- Slides on a fibre-optic plug and locks it in its port; pulled back by two fingers, it frees the plug.
- x runs back from the plug's tip, mm. At rest its front is at x = 7.4; pulled 2.8 back it must uncover the port's hooks, which sit at x = 8 to 10, 3.0 high, within a width of 10.9. A 50 N snag and 10 N of contact force push each outward with up to 30 N.
- It rides on a body 9.54 × 5.6 from x = 10, with a block 10.5 × 5.6, crowned at the sides, from x = 19.4 to stop it. It goes on from the front.
- Forward stop: four grooves in the body, 1.5 wide at y = ±2, floors at z = ±2.4, front ends at x = 10.5.
- Two return springs, 1.4 across, at y = ±4.85, push it forward from x = 19.9 and need seats at x = 10.5. They lie in open grooves in the body's sides, 1.6 high and in to y = ±4.1, from x = 10 to 19.9.
- Outside at most 12.4 × 7.7; green; 150,000 a year.

It has to slide freely, snap on once and still hold two hooks shut. Green acetal does the first two well; the third depends on wall thickness inside a tight envelope. I take the outside to 12.3 × 7.6 mm, which leaves 0.6 to 0.7 mm beside the hooks.

Two mould cores meet at x = 10.5, where the spring seats and the barbs' stop faces lie, and the bore widens 0.5° a side both ways from there. It starts at 9.74 × 5.8, 0.1 mm a side over the body. Four sloped barbs reach 0.3 mm into the grooves; their ramps let them climb on from the front. Small lugs widen the spring seats inward.

The mouth has a 30° chamfer to ride over the hooks. At x = 16.6 the bore steps out to 10.7 wide, and that step meets the block after exactly 2.8 mm. The sides are crowned, with three shallow flutes each for the fingers. Top and bottom carry sunk panels, and each side a 0.9 mm hole.

The model, in FreeCAD:

```python
"""Sleeve. Pushed on from the front, it covers its springs before it squeezes them, and its barbs snap into the body's grooves."""

import math

import FreeCAD as App
import Part
from FreeCAD import Vector

DRAFT = 0.5
PLAY = 0.2
CORNER = 0.3
NOSE_W = 9.54
CHANNEL_H = 3.0
BODY_X = 10.0
BLOCK_X = 19.4
BLOCK_W = 10.5
BODY_H = 5.6
SLEEVE_X, SLEEVE_L, SLEEVE_W, SLEEVE_H, CROWN = 7.4, 12.5, 12.3, 7.6, 0.35
BAND_L, PANEL_L, PANEL_DEPTH = 3.6, 7.5, 0.1
FLUTES, FLUTE_PITCH, FLUTE_R, FLUTE_DEPTH = 3, 2.5, 4.0, 0.1
HOLE_X, HOLE_Z, HOLE_D = 9.4, -0.6, 0.9
STROKE, HOOK_ROOM, MOUTH_L, LEAD_ANGLE = 2.8, 10.9, 0.5, 30
LUG_X, LUG_Y, LUG_H = 10.5, 4.65, 1.2
BARB_Y, BARB_W, BARB_L, BARB_H, BARB_FLAT = 2.0, 1.1, 2.4, 0.4, 0.5
RETURN_Y = 4.85
RETURN_D = 1.4
SLEEVE_END = SLEEVE_X + SLEEVE_L


# a section is the centre (y, z) and radius of its corners, the angle at which they meet the sides, and its half width
def rect(w, h, r):
    return w / 2 - r, h / 2 - r, r, 0, w / 2


def barrel(w, h):
    """A section with flat top and bottom and crowned sides."""
    crown = CROWN * (h / SLEEVE_H) ** 2
    side_r = h ** 2 / (8 * crown) + crown / 2
    z = h / 2 - CORNER
    tilt = math.asin(z / (side_r - CORNER))
    y = w / 2 - side_r + (side_r - CORNER) * math.cos(tilt)
    return y, z, CORNER, tilt, w / 2


def outline(section, x, grow=0):
    """Draws a section at x, grown by the same amount all round."""
    y, z, r, tilt, half_w = section
    r += grow
    angles = (tilt, (tilt + math.pi / 2) / 2, math.pi / 2)
    corner = [(y + r * math.cos(a), z + r * math.sin(a)) for a in angles]

    def points(sy, sz):
        return [Vector(x, sy * py, sz * pz) for py, pz in corner]

    edges = []
    for s in (1, -1):
        start = points(s, -s)[0]
        a, b, c = points(s, s)
        d, e, f = points(-s, s)
        if tilt:
            edges.append(Part.Arc(start, Vector(x, s * (half_w + grow), 0), a).toShape())
        else:
            edges.append(Part.LineSegment(start, a).toShape())
        edges.append(Part.Arc(a, b, c).toShape())
        edges.append(Part.LineSegment(c, f).toShape())
        edges.append(Part.Arc(f, e, d).toShape())
    return Part.Wire(edges)


def widening(length, draft):
    return abs(length) * math.tan(math.radians(draft))


def run(section, x0, x1, draft):
    """Extends a section from x0 to x1; it widens on its way."""
    return Part.makeLoft([outline(section, x0), outline(section, x1, widening(x1 - x0, draft))], True, True)


def sleeve_bore():
    """It widens both ways from the spring seats: forward for the receptacle's hooks, rearward for the housing's block."""
    seat = rect(NOSE_W + PLAY, BODY_H + PLAY, CORNER + PLAY)
    bore = run(seat, LUG_X, SLEEVE_X, DRAFT).fuse(run(seat, LUG_X, SLEEVE_END, DRAFT))
    for start, draft in ((BODY_X, DRAFT), (SLEEVE_X + MOUTH_L, LEAD_ANGLE)):  # the mouth is chamfered, to ride over the hooks
        bore = bore.fuse(run(rect(HOOK_ROOM, CHANNEL_H + PLAY, CORNER), start, SLEEVE_X, draft))
    bore = bore.fuse(run(barrel(BLOCK_W + PLAY, BODY_H + PLAY), BLOCK_X - STROKE, SLEEVE_END, DRAFT))
    length = SLEEVE_END - LUG_X
    r = (RETURN_D + PLAY / 2) / 2
    for side in (1, -1):
        bore = bore.fuse(
            Part.makeCone(r, r + widening(length, DRAFT), length, Vector(LUG_X, side * RETURN_Y, 0), Vector(1, 0, 0))
        )
    return bore


middle, crown_r = SLEEVE_X + BAND_L + PANEL_L / 2, SLEEVE_H ** 2 / (8 * CROWN) + CROWN / 2
sleeve = Part.Face(outline(barrel(SLEEVE_W, SLEEVE_H), SLEEVE_X)).extrude(Vector(SLEEVE_L, 0, 0))

# sunk panels
for side in (1, -1):
    panel = Part.makeBox(
        PANEL_L,
        SLEEVE_W,
        2 * PANEL_DEPTH,
        Vector(middle - PANEL_L / 2, -SLEEVE_W / 2, side * SLEEVE_H / 2 - PANEL_DEPTH),
    )
    sleeve = sleeve.cut(panel)

# grip flutes that follow the crown
for i in range(FLUTES):
    x = middle + (i - (FLUTES - 1) / 2) * FLUTE_PITCH
    for side in (1, -1):
        flute = Part.makeTorus(
            crown_r + FLUTE_R - FLUTE_DEPTH,
            FLUTE_R,
            Vector(x, side * (crown_r - SLEEVE_W / 2), 0),
            Vector(1, 0, 0),
        )
        sleeve = sleeve.cut(flute)

hole = Part.makeCylinder(HOLE_D / 2, 2 * SLEEVE_W, Vector(HOLE_X, -SLEEVE_W, HOLE_Z), Vector(0, 1, 0))
sleeve = sleeve.cut(hole).cut(sleeve_bore())

# lugs that widen the springs' seats
lug_w = 2 * (RETURN_Y - LUG_Y)
for side in (1, -1):
    lug = Part.makeBox(LUG_X - BODY_X, lug_w, LUG_H, Vector(BODY_X, side * RETURN_Y - lug_w / 2, -LUG_H / 2))
    sleeve = sleeve.fuse(lug)

# barbs
profile = [(0, PLAY), (0, -BARB_H), (BARB_FLAT, -BARB_H), (BARB_L, PLAY), (0, PLAY)]
upper = Part.Face(
    Part.makePolygon([Vector(LUG_X + x, -BARB_W / 2, (BODY_H + PLAY) / 2 + z) for x, z in profile])
).extrude(Vector(0, BARB_W, 0))
lower = upper.mirror(Vector(0, 0, 0), Vector(0, 0, 1))
for y in (-BARB_Y, BARB_Y):
    for barb in (upper, lower):
        sleeve = sleeve.fuse(barb.translated(Vector(0, y, 0)))

result = sleeve.removeSplitter()
Part.show(result)
```
